- Upper shelf for circuit boards in a dry tube of 152 mm bore.
- Datum: middle of the two rear posts, on the shelf's underside; x forward, z up. The tube's axis is at z -22.
- Posts: M3, at x 0 and 141, y ±50.
- Boards on M3 standoffs: control at x 0 and 58, y ±38; computer at x 90 and 138, y ±28.5; radio at x -38 and -16, y ±24.
- Reed switch: M3 at x 100 and 116, y 50.
- Cables pass at x 72, y 0, through a grommet for a 30 mm hole in a 2 mm panel.
- A snap-in socket faces forward: panel face at x 155, centre at y -16, z -14, cut-out 26 x 9.4 mm, for a 2 mm panel. Its plug goes in with about 40 N.
- Room: x -60 to 165.
- Dry air; 20 a year.

Grommet and socket both want a 2 mm panel, so the shelf is 2 mm sheet. Alloy 5052 is light and bends without cracking at the 2 mm inside radius used here. The outline is laser-cut, the holes for clinch fasteners are drilled, and one tab is folded down.

The plate runs from x -46 to 148 and is 112 mm wide, enough to surround every hole. At its height the bore is 144 mm across, so 16 mm stays free on each side for wires. Fourteen 4.2 mm holes take clinch standoffs and nuts, so boards are fitted from above with no loose nuts. The posts use plain 3.4 mm holes.

The tab is 40 mm wide and hangs 26 mm from the top face, which leaves 5.3 mm under the socket's opening. Pushing the plug home gives 40 × 15 = 600 N mm at the bend, or 600 / 26.7 = 22 MPa, far below yield.

The part in FreeCAD (millimetres):

```python
"""Deck, the upper shelf. The origin lies 250 mm behind the brief's datum, so x is 250 more than there; the solid's y and z are the brief's.
TRAY_Z, DECK_Z and RACK_SOCKET_Z are heights over the tube's axis."""

import math

import FreeCAD as App
import Part
from FreeCAD import Vector

CLEAR = {2: 2.4, 2.2: 2.5, 2.5: 2.9, 2.9: 3.3, 3: 3.4, 4: 4.5, 5: 5.5, 10: 10.2}  # clearance holes by thread
KEY_X = 367
SHEET = 2
BEND_R = 2
TRAY_Z = -18
POST_L, POSTS = 40, [(x, y) for x in (250, 391) for y in (-50, 50)]
DECK_XS, DECK_W, DECK_Z, DECK_WINDOW, LINK_X = (204, 398), 112, TRAY_Z + POST_L, 30, 322
TAB_X, TAB_Y, TAB_W, TAB_DROP = 405, -16, 40, 26  # the deck's tab, which holds the snap-in socket
RACK_SOCKET_Z = 8
RACK_CUTOUT = (26, 9.4)
REED_AT = (KEY_X - 9, 50)
REED_PITCH = 16
STANDOFF_D = 4.2
BOARD_EDGE = 4
CONTROL_X, CONTROL = 279, (66, 84)
COMPUTER_X, COMPUTER = 364, (56, 65)
RADIO_X, RADIO = 223, (30, 56)


def corners(size, x=0):
    """The four mounting holes of a board."""
    return [(x + i * (size[0] / 2 - BOARD_EDGE), j * (size[1] / 2 - BOARD_EDGE)) for i in (-1, 1) for j in (-1, 1)]


DECK_STANDOFFS = corners(CONTROL, CONTROL_X) + corners(COMPUTER, COMPUTER_X) + corners(RADIO, RADIO_X)
REED_SCREWS = [(REED_AT[0] + way * REED_PITCH / 2, REED_AT[1]) for way in (-1, 1)]


def deck_plate():
    """The deck without its tab."""
    plate = Part.makeBox(DECK_XS[1] - DECK_XS[0], DECK_W, SHEET, Vector(DECK_XS[0], -DECK_W / 2, 0))
    plate = plate.makeFillet(6, [e for e in plate.Edges if e.BoundBox.ZLength > SHEET / 2])
    holes = [(LINK_X, 0, DECK_WINDOW)]
    holes += [(x, y, CLEAR[3]) for x, y in POSTS]
    holes += [(x, y, STANDOFF_D) for x, y in DECK_STANDOFFS + REED_SCREWS]
    return plate.cut([Part.makeCylinder(d / 2, SHEET + 2, Vector(x, y, -1)) for x, y, d in holes])


def tab_profile():
    """The tab's bent section, at its low y side."""
    y = TAB_Y - TAB_W / 2
    outer_r = BEND_R + SHEET
    bend_x, bend_z = TAB_X - outer_r, SHEET - outer_r
    low = SHEET - TAB_DROP

    def bend(r):
        d = r * math.sqrt(0.5)
        return Part.Arc(
            Vector(bend_x, y, bend_z + r), Vector(bend_x + d, y, bend_z + d), Vector(bend_x + r, y, bend_z)
        ).toShape()

    top = Part.makePolygon([Vector(bend_x, y, 0), Vector(DECK_XS[1], y, 0), Vector(DECK_XS[1], y, SHEET), Vector(bend_x, y, SHEET)])
    drop = Part.makePolygon([Vector(TAB_X, y, bend_z), Vector(TAB_X, y, low), Vector(TAB_X - SHEET, y, low), Vector(TAB_X - SHEET, y, bend_z)])
    return Part.Face(Part.Wire(top.Edges + [bend(outer_r)] + drop.Edges + [bend(BEND_R)]))


tab = tab_profile().extrude(Vector(0, TAB_W, 0))
deck = deck_plate().fuse(tab).removeSplitter()
socket = Part.makeBox(
    4 * SHEET,
    *RACK_CUTOUT,
    Vector(TAB_X - 2 * SHEET, TAB_Y - RACK_CUTOUT[0] / 2, RACK_SOCKET_Z - DECK_Z - RACK_CUTOUT[1] / 2),
)

result = deck.cut(socket)
Part.show(result)
```
